Inside a UV light table, stray 302 nm light from four tubes has to be turned up towards a 250 x 200 mm window, while part of the 3.5 L/s of cooling air has to cross under the glass. Taking the middle of the housing's floor as datum, the 16 x 288 mm tubes lie lengthwise 21 mm up, at ±25 and ±75 mm; two M3 studs stand on the long centreline at ±110 mm, and the ledge round the window begins 70.5 mm up. Flat end mirrors, 0.5 mm thick, drop in from above across the tubes at ±134.5 mm, tube holders begin at ±144.6 mm, 105 mm is free in front and behind, and 500 reflectors are needed a year.

The job is to surround the tubes with a bright surface without blocking the air. Bare 1050 aluminium reflects well at 302 nm, where paint would absorb. Nothing loads the part, so 0.5 mm sheet is enough, laser cut and bent twice into a trough.

Its walls stand 200 mm apart inside, in line with the window's long edges and 17 mm clear of the outer tubes. They are 69.5 mm high, 1 mm short of the ledge, so the lid never rests on thin sheet. The length of 276 mm stops 6.6 mm before the tube holders.

Full-height walls would leave the air only that 1 mm gap. Over the middle 240 mm each is therefore cut 10 mm lower, which with the 1 mm gap leaves 240 x 11 = 2,640 mm² for air right under the glass.

The ends keep their full height and carry slots 1 mm wide and 20 mm deep, in which the 0.5 mm end mirrors stand upright. Two 3.4 mm holes drop over the studs.

The model, in OpenSCAD:

```openscad
// Main reflector.

$fn = 96;

T = 1.5;
THIN = 1;
FOIL = 0.5;
M3_CLEAR = 3.4;
D = 283;
SHELL_Z = 65;
RAIL_H = 28;
SILL_Z = SHELL_Z + RAIL_H;
SEAL_T = 6;
DECK_SQUEEZE = 2;
BASE_TOP = SILL_Z - SEAL_T + DECK_SQUEEZE;
FOOT_H = 8;
FLOOR = FOOT_H + T;
GLASS_SIZE = [260, 210];
GLASS_T = 4;
GLASS_LAP = 5;
TAPE_T = 4;
WINDOW = [for (s = GLASS_SIZE) s - 2 * GLASS_LAP];
LEDGE_Z = BASE_TOP - GLASS_T - TAPE_T - THIN;
TROUGH_L = 276;
TROUGH_W = WINDOW[1] + 2 * FOIL;
TROUGH_H = LEDGE_Z - FLOOR - 1;
MIRROR_X = 134.5;
MIRROR_SLOT = 20;
AIR_NOTCH = [240, 10];
SIDES = [-1, 1];
TROUGH_STUD_X = 110;
eps = 0.01;

// A rectangle that stands on the x axis, with its two lower corners rounded.
module round_bottomed(width, height, radius) {
    hull() {
        for (s = SIDES)
            translate([s * (width / 2 - radius), radius])
                circle(radius);
        translate([-width / 2, radius])
            square([width, height - radius]);
    }
}

// The section of a sheet that is bent up at both sides; span and height are outside sizes.
module channel(span, height, t = T) {
    difference() {
        round_bottomed(span, height, 2 * t);
        translate([0, t])
            round_bottomed(span - 2 * t, height - t + eps, t);
    }
}

// A cutter across both walls, from the top edge down.
module wall_notch(width, depth) {
    translate([-width / 2, -D / 2, TROUGH_H - depth])
        cube([width, D, depth + eps]);
}

difference() {
    rotate([90, 0, 90])
        linear_extrude(TROUGH_L, center = true)
            channel(TROUGH_W, TROUGH_H, FOIL);

    for (s = SIDES)
        translate([s * MIRROR_X, 0, 0])
            wall_notch(2 * FOIL, MIRROR_SLOT);

    wall_notch(AIR_NOTCH[0], AIR_NOTCH[1]);  // leads the air along the glass

    for (s = SIDES)
        translate([s * TROUGH_STUD_X, 0, -eps])
            cylinder(d = M3_CLEAR, h = FOIL + 2 * eps);
}
```
